An encoder rides on the end of a motor shaft. This part keeps its case from turning but must not force its small bearings when the shaft runs out or grows with heat.

Interfaces, in mm from the shaft axis:
- Two fixed posts with M3 threads at x = ±35, y = 0, their tops in one plane
- Two M3 threads in the encoder's case at x = 0, y = ±25, facing the posts' plane from the other side
- The encoder's hub, 17 across, turns through the middle.
- Four screw tubes, 11 across, stand at radius 44.5 on the diagonals.

Demands:
- Under 0.01 N m of bearing drag the case may turn by less than 1 arc second.
- It must give sideways and along the shaft.
- The space is dry and near 90 °C.
- 5,000 a year

The part must be stiff in one direction and soft in the others, and straight leaves do that: stiff along their length, easy to bend. A middle plate hangs on the posts by four leaves and carries the encoder by four more, square to the first. Sideways movement in x bends one set, in y the other, while torque loads all eight end on.

Each leaf is 1.5 mm wide, 0.6 mm thick and about 14.5 mm long, so EA/L is about 12,000 N/mm. Four at 35 mm and four at 25 mm in series give roughly 20,000 N m/rad. The plate and pads take some of that away, but 0.01 N m still turns the case by only a few tenths of an arc second at most.

Hard 301 strip springs back and does not rust. One stroke of a compound die cuts the outline, the 1.2 mm slots, the holes and the 20 mm bore that clears the hub. The corners are cut back for the screw tubes.

The model, in FreeCAD:

```python
"""Torque arm. A stiff middle plate hangs on the two posts by four straight leaves, and carries the encoder by four more, square to these. Torque loads every leaf along its length
(12,000 N m/rad, so that the case rings near 2 kHz); the shaft's run-out and growth only bend them, which spares the encoder's bearings."""

import FreeCAD as App
import Part
from FreeCAD import Vector
from math import cos, radians, sin, tan

CLEARANCE = {2.5: 2.9, 3: 3.4, 4: 4.5, 5: 5.5}
POST_R = 35
ARM_T, ARM_W, ARM_LEAF, ARM_SLOT = 0.6, 1.5, 18, 1.2  # thickness, width of a leaf, its reach from the screw, and the slot beside it
ARM_PAD, ARM_SCREW_R, ARM_BORE, ARM_CORNER = 7, 25, 20, (8, 3)


def polar(radius, angle):
    return radius * cos(radians(angle)), radius * sin(radians(angle))


def turned(corners, angle):
    c, s = polar(1, angle)
    return [(x * c - y * s, x * s + y * c, *rest) for x, y, *rest in corners]


def outline(corners):
    """A closed outline; the third number rounds that corner."""
    points = [Vector(x, y, 0) for x, y, radius in corners]
    arcs = []
    for i, (x, y, radius) in enumerate(corners):
        corner = points[i]
        back = (points[i - 1] - corner).normalize()
        ahead = (points[(i + 1) % len(points)] - corner).normalize()
        half = back.getAngle(ahead) / 2
        reach = radius / tan(half)
        middle = corner + (back + ahead).normalize() * (radius / sin(half) - radius)
        arcs.append((corner + back * reach, middle, corner + ahead * reach))
    edges = []
    for i, (start, middle, end) in enumerate(arcs):
        edges.append(Part.Arc(start, middle, end).toShape())
        edges.append(Part.LineSegment(end, arcs[(i + 1) % len(arcs)][0]).toShape())
    return Part.Wire(edges)


def mirrored(corners):
    """The corners of an outline that is symmetric about its second axis, from those of its right half."""
    return corners + [(-x, *rest) for x, *rest in corners[::-1]]


def flipped(corners):
    """The same for an outline that is symmetric about its first axis, from its upper half."""
    return [(x, -y, *rest) for x, y, *rest in corners[::-1]] + corners


def arm_slot(reach):
    """The slot that parts a pad and its two leaves from the plate; the pad's screw stands reach from the axis."""
    leaf, pad, end = reach - ARM_W / 2, ARM_PAD / 2, 0.45 * ARM_SLOT
    return flipped([(reach - pad, pad, 1), (leaf, pad, end), (leaf, ARM_LEAF, end), (leaf - ARM_SLOT, ARM_LEAF, end), (leaf - ARM_SLOT, pad + ARM_SLOT, end),
                    (reach - pad - ARM_SLOT, pad + ARM_SLOT, 2)])


ARM_SEATS = [(POST_R, 0), (ARM_SCREW_R, 90), (POST_R, 180), (ARM_SCREW_R, 270)]
ARM_SLOTS = [turned(arm_slot(reach), angle) for reach, angle in ARM_SEATS]
ARM_EDGE = mirrored(flipped([(POST_R + ARM_PAD / 2, ARM_PAD / 2, 2), (POST_R + ARM_W / 2, ARM_PAD / 2, 0.6), (POST_R + ARM_W / 2, ARM_SCREW_R + ARM_W / 2 - ARM_CORNER[1], 3),
                             (POST_R + ARM_W / 2 - ARM_CORNER[0], ARM_SCREW_R + ARM_W / 2, 3), (ARM_PAD / 2, ARM_SCREW_R + ARM_W / 2, 0.6), (ARM_PAD / 2, ARM_SCREW_R + ARM_PAD / 2, 2)]))

arm = Part.Face(outline(ARM_EDGE)).extrude(Vector(0, 0, ARM_T))
cuts = [Part.Face(outline(slot)).extrude(Vector(0, 0, ARM_T)) for slot in ARM_SLOTS]
cuts.append(Part.makeCylinder(ARM_BORE / 2, ARM_T))
cuts += [Part.makeCylinder(CLEARANCE[3] / 2, ARM_T, Vector(*polar(*seat), 0)) for seat in ARM_SEATS]
arm = arm.cut(cuts)

result = arm
Part.show(result)
```
